A robotic mower charges through two metal plates, each behind a slot in a plastic block. Please design the plate.

Datum: the middle of the slot, on the plate's front face. The slot is 46 mm wide and 14 mm high. A collar 2 mm thick surrounds it and ends on the plate. Two 2.9 mm screws at x = ±30 hold the plate from behind against bosses, and the charging lead's ring goes under one head.

Inside the block there is room to x = ±38. Four screw posts come down to 10.3 mm above the middle.

A sprung dock pin presses anywhere in the slot with up to 10 N, at every docking, and carries 1.5 A at 20 V. The slot is open to rain and hose water. Quantity: 100,000 a year.

The plate must conduct, stay clean in the rain and not bow under the pin. Brass does the first cheaply, and nickel plating keeps the touching face from tarnishing. A flat blank with two holes comes from one stroke of a compound die.

I make it 72 × 20 mm with 3 mm corners. The height covers the slot and its collar, and still passes 0.3 mm under the posts. The length leaves more than 4 mm of metal outside each 3.3 mm hole.

Thickness follows from the pin. With 10 N midway between screws 60 mm apart, the bending moment is 150 N·mm. At 0.8 mm the section modulus is 20 × 0.8² / 6 = 2.1 mm³, so the stress is 70 MPa and the plate gives about half a millimetre. Current is no issue at 16 mm² of section. The plate is the same either way up and either way round, so it can't be fitted wrongly.

The part in build123d (millimetres):

```python
"""Charge contact. z = 0 is the plate's back; the brief's datum, on the front face, is at z = 0.8."""

import math
from build123d import *

def square(x0, x1, y0, y1, r):
    return [(x0, y0, r), (x1, y0, r), (x1, y1, r), (x0, y1, r)]


def lean(height, draft):
    return abs(height) * math.tan(math.radians(draft))


DRAFT = 1
BIG, MID, SMALL = 4.2, 3.5, 2.9
CLEAR = {BIG: 4.6, MID: 3.9, SMALL: 3.3}
CONTACT_PITCH = 60
CONTACT_T = 0.8


def outline(corners, inset=0, z=0):
    """The outline through corners (x, y, radius), moved inward by inset."""
    if sum(a[0] * b[1] - b[0] * a[1] for a, b in zip(corners, corners[1:] + corners[:1])) < 0:
        corners = corners[::-1]
    spots, arcs = [Vector(x, y, z) for x, y, _ in corners], []
    for k, spot in enumerate(spots):
        come, go = (spot - spots[k - 1]).normalized(), (spots[(k + 1) % len(spots)] - spot).normalized()
        turn = math.atan2(come.cross(go).Z, come.dot(go))
        inward = Vector(-come.Y - go.Y, come.X + go.X).normalized()
        spot = spot + inward * (inset / math.cos(turn / 2))
        r = max(corners[k][2] - math.copysign(1, turn) * inset, 0.4) if corners[k][2] else 0
        run = r * abs(math.tan(turn / 2))
        arcs.append((spot - come * run, spot + inward * math.copysign(r / math.cos(turn / 2) - r, turn), spot + go * run, r))
    edges = []
    for (start, middle, end, r), following in zip(arcs, arcs[1:] + arcs[:1]):
        edges += [Edge.make_three_point_arc(start, middle, end)] if r else []
        edges.append(Edge.make_line(end, following[0]))
    return Wire(edges)


def taper(corners, z0, z1, inset=0, draft=DRAFT):
    """A block with that outline at z0, which narrows toward z1 by its draft."""
    return Solid.make_loft([outline(corners, inset, z0), outline(corners, inset + lean(z1 - z0, draft), z1)], ruled=True)


CONTACT = square(-36, 36, -10, 10, 3)

with BuildPart() as contact:
    add(taper(CONTACT, 0, CONTACT_T, draft=0))
    with GridLocations(CONTACT_PITCH, 1, 2, 1):
        Cylinder(CLEAR[SMALL] / 2, 4, mode=Mode.SUBTRACT)

result = contact.part
```
